- Holds the thrust bearing of a small lead screw above a guide bush. Datum: lower end, z = 0, pressing on a disc in a well of 21.1 mm diameter and 2 mm depth.
- The bush's M18 × 1 neck enters from below to z = 5.
- Bearing: 8 × 16 × 5 mm. The screw's 13 mm shoulder lies on top of it at z = 19.
- A bronze side bearing enters from below, with a 9.97 mm barrel 1.4 mm long and a 14 mm flange. Its seat is at z = 12.5.
- A nut of 14 mm diameter rises inside to z = 8.2.
- The thread must be greasable with a 3 mm nozzle after assembly.
- 200 N down in service; when stalled, about 400 N up at one stop and down at the other. In air, up to about 110 °C.
- 2,000 a year.

The loads are small and the piece is all bores, so it is turned from 6061-T6 and anodised, with thread and bearing seat masked.

The well limits the outside to 21 mm. From below, the M18 × 1 thread runs to 5.8 mm and a 17 mm bore goes on to the floor, which leaves 2 mm of wall (1.5 mm at the thread) and room for nut and flange. From above, a 16 mm pocket, 5 mm deep, brings the bearing level with the top.

Between them stands a 1.5 mm floor with a 10 mm hole. The bearing presses it down, and the bronze flange pushes it up: 400/(π × 14 × 1.5) = 6 MPa in shear. A 3 mm hole through one side at z = 7.5 reaches the screw when the nut is lower down.

CAD program (CadQuery, mm):

```python
"""Bearing housing."""

import cadquery as cq

EDGE = 0.3
FINE = 1  # pitch of the M18 thread
LENGTH = 115
DISC_T = 5
WELL_H = 2
NECK_D = 18
HOUSING_D, HOUSING_TOP, HOUSING_EDGE = 21, 137, 0.7
GREASE_D = 3
GREASE_Z = 125.5
HOUSING_Z = LENGTH + DISC_T - WELL_H
HOUSING_L = HOUSING_TOP - HOUSING_Z
BEARING_D = 16
BEARING_H = 5
FLOOR_T, FLOOR_HOLE, HOUSING_TAP = 1.5, 10, 5.8
FLOOR_Z = HOUSING_TOP - BEARING_H - FLOOR_T


def barrel(d, z0, z1):
    """A round step or bore on the piece's axis."""
    return cq.Workplane("XY", origin=(0, 0, z0)).circle(d / 2).extrude(z1 - z0)


housing = (
    barrel(HOUSING_D, 0, HOUSING_L)
    .faces(">Z").chamfer(HOUSING_EDGE)
    .faces("<Z").chamfer(EDGE)
    .cut(barrel(NECK_D, 0, HOUSING_TAP))
    .cut(barrel(NECK_D - FINE, 0, FLOOR_Z - HOUSING_Z))
    .cut(barrel(FLOOR_HOLE, 0, HOUSING_L))
    .cut(barrel(BEARING_D, HOUSING_L - BEARING_H, HOUSING_L))
    .faces(">Z").edges(cq.selectors.RadiusNthSelector(0)).chamfer(EDGE)
)

grease_hole = (
    cq.Workplane("YZ")
    .center(0, GREASE_Z - HOUSING_Z)
    .circle(GREASE_D / 2)
    .extrude(HOUSING_D)
)

result = housing.cut(grease_hole)
```
